Design a push-button cap for the control strip under a monitor. Five go in each console, one of them in another colour, so 10,000 a year.

Heights are from the top of the switch stem, on the button's axis. The stem is 3.5 mm across, moves 0.25 mm and needs 1.6 N. The panel lies from 2.1 to 0.1 mm below the stem's top and has a 12.6 mm hole; the next button's hole is 23 mm away, and beside one of the five a 3 mm lamp stands in a 3.4 mm hole 11 mm away, axis to axis. The bezel's face is 3.4 mm above the stem's top, and the cap must stay behind it, because the lid folds shut onto a keyboard.

The switch body starts 9.5 mm below. The cap is laid on the stem before the panel goes on from the front, and it must not fall out afterwards, whichever way the lid is turned. Bare fingers, dry room.

The cap sits loosely on the stem and the panel keeps it in, so there is no snap fit to break. A flange 14 mm across and 0.8 mm thick is wider than the 12.6 mm hole and lies 0.5 mm under the panel. That play costs no stroke, since the switch is pressed the other way.

The body is 12 mm across, 0.3 mm clear all round, and tapers slightly for the mould. It ends 1.8 mm above the stem, 1.9 mm out of the panel and 1.6 mm behind the bezel. The top edge is rounded 1.2 mm for the finger.

A solid cap this size would sink as it cools. The inside is hollow, with a 1.4 mm skirt and a central tube round the stem. The tube's bore, 3.8 mm narrowing to 3.7 mm, guides the cap without gripping.

It is moulded in ABS; the other colour needs only other granules.

The model, in CadQuery:

```python
"""Menu button."""

import cadquery as cq

MENU_D = 12
STEM_D = 3.5
BUTTON_FLANGE = 1
BUTTON_SKIRT = 3.4
d = MENU_D


def cone(r1, r2, height):
    """Upright cone standing on the bottom of the skirt."""
    return cq.Workplane(obj=cq.Solid.makeCone(r1, r2, height, pnt=(0, 0, -BUTTON_SKIRT)))


cap = cone(d / 2, d / 2 - 0.1, BUTTON_SKIRT + 1.8).faces(">Z").edges().fillet(1.2)
flange = (
    cq.Workplane("XY", origin=(0, 0, -BUTTON_SKIRT))
    .circle(d / 2 + BUTTON_FLANGE)
    .extrude(0.8)
)

result = (
    cap.union(flange)
    .cut(cone(d / 2 - 1.4, d / 2 - 1.5, BUTTON_SKIRT))
    .union(cone(STEM_D / 2 + 1.3, STEM_D / 2 + 1.4, BUTTON_SKIRT))
    .cut(cone(STEM_D / 2 + 0.15, STEM_D / 2 + 0.1, BUTTON_SKIRT))
)
```
